- Body of the right-hand finger of a mirrored pair that grips PET bottles by the neck on a filling wheel.
- Datum: pivot axis, on a 13 mm bush; x outboard, y rearward, in mm. The other finger pivots at x −21.
- Neck centre (−10.5, −46.5): 25.8 mm across, under a 33 mm ring that rests on the top face.
- Fixed 6 mm pin of the carrier at (−10.5, −14.3).
- Cam pin from above at (1.2, 37.7): 8 mm shoulder, 6.02 mm spigot.
- Spring post from below at (15, −0.4): 6 mm shoulder, 4.52 mm spigot.
- Swing: 3° outward at the jaw, where the neck must pass; 1.8° inward when empty.
- Loads: grip 30 N, bottle 9.8 N down; 37 N on the pin, 26 mm up; 93 N on the post, 6.5 mm down.
- Chlorinated wash-down; 45 g at most; 600 a year.

The mass limit settles the thickness: in 316L, chosen for the cleaners, 4 mm weighs 38 g and 5 mm would weigh 47 g. The plate is laser-cut, then milled in one set-up, so that the seat stays true to the bore.

The inner edge runs 9.5 mm from the pivot, 2 mm from its twin. At 3° the tail's end swings in by 2.2 mm, so the edge steps back 1.8 mm there. A vee notch, 4.5 mm deep, clears the fixed pin and leaves a 10.1 mm shank. Grip and bottle together put about 26 MPa there.

The jaw, with its 26 mm seat, ends 10 mm past the neck centre. A pair's tips stand 21.4 mm apart when parallel and 27.1 mm when open, so the neck is trapped, yet passes. A 30° bevel leads the tip under the ring.

The stud holes, 6 and 4.5 mm, make press fits. Each is countersunk only where its stud enters; the other end stays square for welding.

CAD program (build123d, mm):

```python
"""Right plate."""

import math
from build123d import *

LENGTH = 98.5
PAIR_WIDTH = 59
EDGE_BREAK = 0.25
THICK = 4
BORE_D = 13  # H7 for the carrier's pivot bush
INNER = 9.5  # bore to the straight inner edge
SHANK_OUTER = 5.1  # bore to the outer edge ahead of the lug
CORNER_R = 3  # step and notch; a 5 mm cutter clears it
TAIL = 42
TIP = LENGTH - TAIL
TAIL_OUTER = 5.5  # bore to the outer edge behind the lug
TAIL_R = 4.3  # outer corner, round the tail pin
TAIL_INNER = 7  # bore to the inner edge at the tail's end
TAIL_INNER_R = 2  # corner behind the tail pin
STEP_AT = 22.2  # the inner edge steps back here, so that the tails can come together
STEP_DEPTH = 1.8
RELIEF = 0.3  # the inner edge falls back this much from notch to step: 0.6 between the plates at full opening
LUG_X, LUG_Y = 15, -0.4
LUG_R = 4
LUG_BLEND = 8
NOTCH_AT = 14.3  # 90 degree vee; room for a centre pin of the carrier
NOTCH_DEPTH = 4.5
PIVOT_X = PAIR_WIDTH / 2 - LUG_X - LUG_R
SEAT_D = 26  # seat under the support ring of a PCO 1810 or PCO 1881 neck
SEAT_AT = 46.5
JAW_WIDTH = 7.8
JAW_LEAD = 25  # degrees, straight run from the heel into the seat
JAW_BLEND = 10
NOSE_R = 2  # heel and tip, which the neck slides past
TIP_R = 1.5  # outer corner of the tip
BEVEL = 3  # ramp that leads the tip under the support ring
BEVEL_ANGLE = 30
PIN_X, PIN_Y = TAIL_OUTER - TAIL_R, TAIL - TAIL_R
PIN_HOLE = 6  # H7, takes the pin's spigot
POST_HOLE = 4.5  # H7, takes the post's spigot
LEAD_IN = 0.3  # on holes and spigots


def plate_outline():
    """The right finger's outline, from the lug over the tail and down the inner edge to the jaw."""
    seat = Vector(-PIVOT_X, -SEAT_AT)
    seat_r, back_r = SEAT_D / 2, SEAT_D / 2 + JAW_WIDTH
    lead = math.radians(JAW_LEAD)
    seat_start = seat + Vector(math.sin(lead), math.cos(lead)) * seat_r
    heel = (-INNER, seat_start.Y + (seat_start.X + INNER) * math.tan(lead))
    tip_in, tip_out = [(seat.X + math.sqrt(r**2 - (TIP - SEAT_AT) ** 2), -TIP) for r in (seat_r, back_r)]
    wrist = (SHANK_OUTER, seat.Y + math.sqrt(back_r**2 - (SHANK_OUTER - seat.X) ** 2))
    vee = NOTCH_DEPTH + CORNER_R * (math.sqrt(2) - 1)
    notch = [(-INNER, -NOTCH_AT + vee), (-INNER + vee, -NOTCH_AT), (-INNER, -NOTCH_AT - vee)]
    step = [(-INNER + STEP_DEPTH, STEP_AT), (-INNER + RELIEF, STEP_AT - STEP_DEPTH)]
    tail_out, tail_in = (TAIL_OUTER, TAIL), (-TAIL_INNER, TAIL)
    lug_rear, lug_front = (TAIL_OUTER, LUG_Y + LUG_R), (SHANK_OUTER, LUG_Y - LUG_R)
    lug_end = [(LUG_X, LUG_Y - LUG_R), (LUG_X + LUG_R, LUG_Y), (LUG_X, LUG_Y + LUG_R)]

    with BuildSketch() as outline:
        with BuildLine():
            Polyline(lug_end[-1], lug_rear, tail_out, tail_in, *step, *notch, heel, seat_start)
            RadiusArc(seat_start, tip_in, seat_r)
            Line(tip_in, tip_out)
            RadiusArc(tip_out, wrist, -back_r)
            Polyline(wrist, lug_front, lug_end[0])
            ThreePointArc(*lug_end)
        make_face()

        def corners(*points):
            return [outline.vertices().sort_by_distance(point)[0] for point in points]

        fillet(corners(tail_out), TAIL_R)
        fillet(corners(tail_in), TAIL_INNER_R)
        fillet(corners(*step, *notch), CORNER_R)
        fillet(corners(heel, tip_in), NOSE_R)
        fillet(corners(tip_out), TIP_R)
        fillet(corners(wrist), JAW_BLEND)
        fillet(corners(lug_rear, lug_front), LUG_BLEND)
    return outline.sketch


with BuildPart() as plate:
    extrude(plate_outline(), amount=THICK, dir=(0, 0, 1))
    chamfer(plate.edges().group_by(Axis.Z)[-1], EDGE_BREAK)  # the back's edge is broken by tumbling
    Hole(BORE_D / 2)
    chamfer([rim for face in plate.faces().filter_by(Plane.XY) for hole in face.inner_wires() for rim in hole.edges()], LEAD_IN)
    # the pin goes in from the face and the post from the back; each hole stays square at its far end, where it is welded
    with Locations((PIN_X, PIN_Y, THICK)):
        CounterSinkHole(PIN_HOLE / 2, PIN_HOLE / 2 + LEAD_IN, counter_sink_angle=90)
    with Locations(Pos(LUG_X, LUG_Y) * Rot(180, 0, 0)):
        CounterSinkHole(POST_HOLE / 2, POST_HOLE / 2 + LEAD_IN, counter_sink_angle=90)
    # tip bevel
    with BuildSketch(Plane.YZ):
        drop = BEVEL * math.tan(math.radians(BEVEL_ANGLE))
        Polygon((-TIP + BEVEL, THICK), (-TIP, THICK), (-TIP, THICK - drop), align=None)
    extrude(amount=LUG_X, both=True, mode=Mode.SUBTRACT)

result = plate.part
```
